A feeder station for steel sleeves stands on four upright legs. This rail ties two of them together.

- The legs' facing sides are 270 mm apart and 40 mm wide. Each has an upright slot down its middle, with an 8.2 mm mouth.
- One shape serves three places: front and rear with the middle 120 mm above the floor, and rear only at 350 mm.
- The legs end 580 mm above the floor. An operator leaning on the station may push it sideways with 300 N above them. The two low rails must resist this racking alone.
- At the upper place, a cross rail butts against the inner side, 200 mm from the left end. It needs a hold 20 mm above and 20 mm below the middle.
- The joints must come apart with hand tools.
- Indoor use, 10 to 40 °C.
- 300 a year.

Racking sets the section. The push gives 300 N × 580 mm = 174 N m, or 43.5 N m at each of the four ends of the low rails.

I use slotted 80 × 40 profile in 6063-T6, set on edge, sawn to 270 mm and anodised. Each end has two 20 mm bores, 16 mm deep and 20 mm in, one in the top edge and one in the bottom. They take bought connectors, whose M8 screws pull on nuts in the leg's slot.

The screws lie 7.5 mm under the edges, so they are 65 mm apart and see about 670 N each. In a rail 40 mm high they would be 25 mm apart and see 1.7 kN.

The 80 mm sides have two slots, 20 mm above and below the middle. They hold the cross rail wherever it is needed, so all three rails stay alike and no hole is drilled for it.

CAD program (build123d, mm):

```python
"""Long rail."""

from build123d import *

DOWN = (Align.CENTER, Align.CENTER, Align.MAX)
SLOTS = {40: (8.2, 4.5, 20, 8, 12.25, 6.8), 20: (5, 1.8, 11.5, 3.1, 6.35, 4.3)}  # slots I8 and I5: mouth, lip, width, knee, floor, core
GRID = 40
STAND_W = 430
LONG_RAIL_L = STAND_W - 4 * GRID
CONNECTOR_D, CONNECTOR_DEEP, CONNECTOR_IN = 20, 16, 20


def frame(point, x_dir, z_dir):
    return Location(Plane(origin=point, x_dir=x_dir, z_dir=z_dir))


def rail_end(x, way, faces):
    """Connector places at one end of a rail that lies along x: x points into the rail, z out of its face."""
    return [frame((x, y, z), (way, 0, 0), out) for y, z, out in faces]


EDGES = [(0, s * GRID, (0, 0, s)) for s in (1, -1)]
LONG_RAIL_ENDS = rail_end(0, 1, EDGES) + rail_end(LONG_RAIL_L, -1, EDGES)


def holes(places, diameter, depth):
    """Holes that run against the z of each place."""
    with Locations(*places):
        Cylinder(diameter / 2, depth, align=DOWN, mode=Mode.SUBTRACT)


def slotted(width, height, grid=GRID):
    """The section of a slotted aluminium profile."""
    mouth, lip, wide, knee, floor, core = SLOTS[grid]
    half = [(mouth / 2, 0), (mouth / 2, -lip), (wide / 2, -lip), (wide / 2, -knee), (wide / 2 - floor + knee, -floor)]
    slot = [(-x, y) for x, y in half] + half[::-1]
    web = wide / 2 - 0.075 * grid
    quarter = [(floor, height / 2 - 0.35 * grid), (web, height / 2 - 0.225 * grid), (web, height / 2 - lip)]
    if grid < GRID:
        quarter = [(x - 1.5 * (k > 0), y) for k, (x, y) in enumerate(quarter)]
    upper = quarter + [(-x, y) for x, y in quarter[::-1]]
    with BuildSketch(mode=Mode.PRIVATE) as section:
        RectangleRounded(width, height, grid / 10)
        for turn, across, out in ((0, width, height), (90, height, width), (180, width, height), (270, height, width)):
            with Locations(*[Rot(0, 0, turn) * Pos((k + 0.5) * grid - across / 2, out / 2) for k in range(across // grid)]):
                Polygon(*slot, align=None, mode=Mode.SUBTRACT)
        on_face = [v for v in section.vertices() if max(abs(v.X) - width / 2, abs(v.Y) - height / 2) > -0.01]
        fillet([v for v in on_face if min(abs(v.X) - width / 2, abs(v.Y) - height / 2) < -grid / 4], grid / 50)
        with GridLocations(grid, grid, width // grid, height // grid):
            Circle(core / 2, mode=Mode.SUBTRACT)
        for turn in [0] * (width > grid) + [90] * (height > grid):
            Polygon(*upper, *[(-x, -y) for x, y in upper], align=None, rotation=turn, mode=Mode.SUBTRACT)
    return section.sketch


length = LONG_RAIL_L
ends = LONG_RAIL_ENDS

with BuildPart() as rail:
    extrude(Plane((0, 0, 0), (0, 0, 1), (1, 0, 0)) * slotted(2 * GRID, GRID), length)
    holes([end * Pos(CONNECTOR_IN, 0) for end in ends], CONNECTOR_D, CONNECTOR_DEEP)

result = rail.part
```
